- The rod links the two hinge blocks under a tipping bait tray, so that the driven front block turns the aft one too.
- The blocks' facing sides must be held 160 mm apart.
- Each block has a 6 mm bore, countersunk at 90° to 6.6 mm at both mouths, and takes 10 mm of the rod.
- An M4 set screw presses on the rod 6 mm inside each block. Both screws point the same way.
- Working torque is 0.55 N m at most. A stalled drive can put in 1.8 N m for a moment.
- The two ends of the tray should not twist against each other by more than about 2° under working load.
- It lies in the open and is wetted on every trip.
- 400 a year, two per boat.

Spacing and torque can both be settled by one stepped bar. I take 8 mm bright 6061 aluminium, 180 mm long, and turn 10 mm at each end to 5.96 mm. The ends slide into the bores with 0.04 mm of play. Each shoulder bears on a ring 0.7 mm wide and stops the blocks 160 mm apart. A 6.5 mm bar would miss the blocks' faces: its shoulders are narrower than the 6.6 mm mouths, so they would sink 0.05 mm into each countersink and wedge there on their edges, with the blocks 159.9 mm apart.

Each end has a milled flat, 9 mm long and 0.5 mm deep, on the same side. It gives the set screw a seat, and any burr stays below the round surface, so the block still comes off.

The weakest section is 5.48 mm across. At stall the shear stress is about 16 × 1800 / (π × 5.48³) = 56 MPa, which 6061-T6 bears easily. Over the free 160 mm, 0.55 N m twists the rod by about 0.5°. Steel would be stiffer, but isn't needed. Chamfers of 0.4 mm lead the ends in.

The part in OpenSCAD (millimetres):

```openscad
// Hinge rod. Carries the torque from the front block to the aft one, which stop on its shoulders.

$fn = 96;
eps = 0.01;

FLAT = 0.5;
ROD_BAR = 8;  // its shoulders bear on the blocks' faces, outside the 6.6 mm mouths of the bores
// rod, drive shaft and pivot pin go this far into a block
ROD_D = 6;
ROD_PLAY = 0.04;
ROD_FLAT = 9;
BLOCK_SEAT = 10;
BLOCK_Y = 92;
BLOCK_W = 24;

ROD_L = 2 * (BLOCK_Y - BLOCK_W / 2 + BLOCK_SEAT);
ROD_FLATS = [[-eps, ROD_FLAT], [ROD_L - ROD_FLAT, ROD_L + eps]];

r = (ROD_D - ROD_PLAY) / 2;
half = [[0, 0], [r - 0.4, 0], [r, 0.4], [r, BLOCK_SEAT], [ROD_BAR / 2, BLOCK_SEAT]];

module rod() {
    difference() {
        rotate_extrude()
            polygon(concat(
                half,
                [for (i = [len(half) - 1 : -1 : 0]) [half[i][0], ROD_L - half[i][1]]]
            ));
        for (span = ROD_FLATS)
            translate([ROD_D / 2 - FLAT, -ROD_D / 2, span[0]])
                cube([ROD_D, ROD_D, span[1] - span[0]]);
    }
}

rod();
```
